This part carries the two batteries of a restaurant robot, which ride in vans between hires and are changed by hand. Positions are from its centre.
- Batteries: two, each 181 x 77 x 167 mm and 6 kg, long side fore and aft, 14 mm apart. They stand on a 5 mm rubber pad; foam 12 mm high, pressed to 2.8 mm, lies between them and whatever locates them.
- Below: four posts with M6 threads, on a grid 160 mm fore and aft by 70 mm across.
- Above: two 14 mm uprights for a hold-down strap, with M6 threads in their feet, 96 mm apart on the centre line between the batteries.
- Drive motors lie 114 mm ahead, and the drives' arms 100 mm to each side.
- Jolts of 2 g in any level direction.
- One per robot, 300 a year.

Twelve kilograms at 2 g push sideways with 235 N, so the pan needs edges as well as a floor. I bend it from one 2 mm sheet of 5052-H32, which folds without cracking, with a 20 mm lip on all four sides.

Between the lips it measures 186.6 x 173.6 mm: the two batteries with their gap, plus 2.8 mm of foam all round. The foam presses about 12 mm above the floor's middle, so a 160 mm long end lip sees 235 x 12 / 107 = 26 MPa, far below yield. Outside, the pan ends 95 mm ahead and 89 mm to each side, clear of motors and arms.

The lips stop short of the corners. The blank then folds freely, and there's nothing to weld. Six 6.6 mm holes do all the fastening: four over the posts and two under the strap's uprights. The post screws' heads are 3.3 mm high and disappear in the 5 mm pad under the batteries.

The model, in CadQuery:

```python
"""Battery pan."""

import cadquery as cq

SIDES = (-1, 1)  # the two sides of the centre, fore and aft or across
CLEAR = {3: 3.4, 4: 4.5, 5: 5.5, 6: 6.6, 8: 9}  # clearance holes, ISO 273
SHEET = 2  # thickness of the pan's sheet
BATTERY = (181, 77, 167)
PAN_LIP = 20
POST_GRID = (160, 70)
STRAP_SCREWS = 96
SIDE_FOAM = (60, 12, 2.8)
PILLAR_D = 14
PACK_W = PILLAR_D + 2 * BATTERY[1]


def grid(dx, dy, x=0.0, y=0.0):
    return [(x + i * dx / 2, y + j * dy / 2) for i in SIDES for j in SIDES]


def bent(plane, size, t):
    """The section of a sheet t thick, bent up at both ends around size and its foam, with an inside radius of t."""
    inner = size / 2 + SIDE_FOAM[2]
    outer = inner + t
    return (
        cq.Workplane(plane)
        .moveTo(-outer, PAN_LIP)
        .lineTo(-outer, 2 * t)
        .tangentArcPoint((2 * t, -2 * t))
        .lineTo(outer - 2 * t, 0)
        .tangentArcPoint((2 * t, 2 * t))
        .lineTo(outer, PAN_LIP)
        .lineTo(inner, PAN_LIP)
        .lineTo(inner, 2 * t)
        .tangentArcPoint((-t, -t))
        .lineTo(-inner + t, t)
        .tangentArcPoint((-t, t))
        .lineTo(-inner, PAN_LIP)
        .close()
    )


ends = bent("XZ", BATTERY[0], SHEET).extrude(PACK_W / 2 - 2 * SHEET, both=True)
sides = bent("YZ", PACK_W, SHEET).extrude(BATTERY[0] / 2 - 2 * SHEET, both=True)
pan = (
    ends.union(sides)
    .copyWorkplane(cq.Workplane("XY"))
    .pushPoints(grid(*POST_GRID) + [(s * STRAP_SCREWS / 2, 0) for s in SIDES])
    .circle(CLEAR[6] / 2)
    .cutThruAll()
)

result = pan
```
